Gas leaves a diffusion pump sideways, driven by an oil vapour jet. This duct gathers the flow and leads it into the outlet pipe. Distances run outward from the pump's vertical axis, along the duct's horizontal centreline.

- Pump body: a cylinder 153 mm outside, stainless 304, with a round port of 77 mm on the centreline.
- Jet: a 30 mm nozzle mouth at 70 mm, blowing along the centreline.
- Outlet pipe: starts at 190 mm, 42.4 mm outside, 39.4 mm inside, stainless 304.
- Nearly five turns of 6 mm copper cooling tube must lie against the outside, to condense the oil.
- Loads: 1 bar from outside. A pull of 100 N on the mains cord reaches the duct through the outlet pipe; it acts parallel to the centreline, 86 mm below it.
- Vacuum-tight, with no ledge that narrows the flow.
- We build 300 pumps a year.

A straight taper from port to pipe gives the jet a passage that narrows steadily, and gives the cooling tube an even surface to lie on. I spin it from 1.5 mm stainless 304, which welds to both neighbours.

The narrow end matches the pipe, 42.4 mm outside and 39.4 mm inside. From there the wall opens by 9.5° a side. At the pump body the bore is 77.4 mm high, just larger than the port, so the duct's edge stands on metal all round.

The wide end is cut to a 153 mm cylinder after spinning. That makes the cone 113.5 mm long at top and bottom and about 126 mm at the flanks.

The cord's pull bends the narrow end most: 100 N × 86 mm / 1,900 mm³ = 4.5 MPa. Air pressure adds a hoop stress of about 0.1 × 42 / 1.5 = 2.8 MPa at the wide end. Both are small for this steel.

The model, in OpenSCAD:

```openscad
// Foreline cone: the duct from pump body to outlet pipe.
// z = 0 is the narrow end, 190 mm from the pump's axis; z runs inward to that axis, and x is vertical.

$fn = 256;

BORE = 150;
WALL = 1.5;
R_OUT = BORE / 2 + WALL;
FORE_D = 42.4;
CONE_END = 190;
CONE_L = 128;
CONE_ANGLE = 9.5;
FORE_BORE = FORE_D - 2 * WALL;

// outside radius; here x is the distance out from the pump's axis
function foreline_r(x) = FORE_D / 2 + max(CONE_END - x, 0) * tan(CONE_ANGLE);

wide = foreline_r(CONE_END - CONE_L);

module cone() {
    difference() {
        rotate_extrude()
            polygon([
                [FORE_BORE / 2, 0],
                [FORE_D / 2, 0],
                [wide, CONE_L],
                [wide - WALL, CONE_L]
            ]);

        // saddle on the pump body
        translate([0, 0, CONE_END])
            rotate([0, 90, 0])
                cylinder(r = R_OUT, h = 2 * BORE, center = true);
    }
}

cone();
```
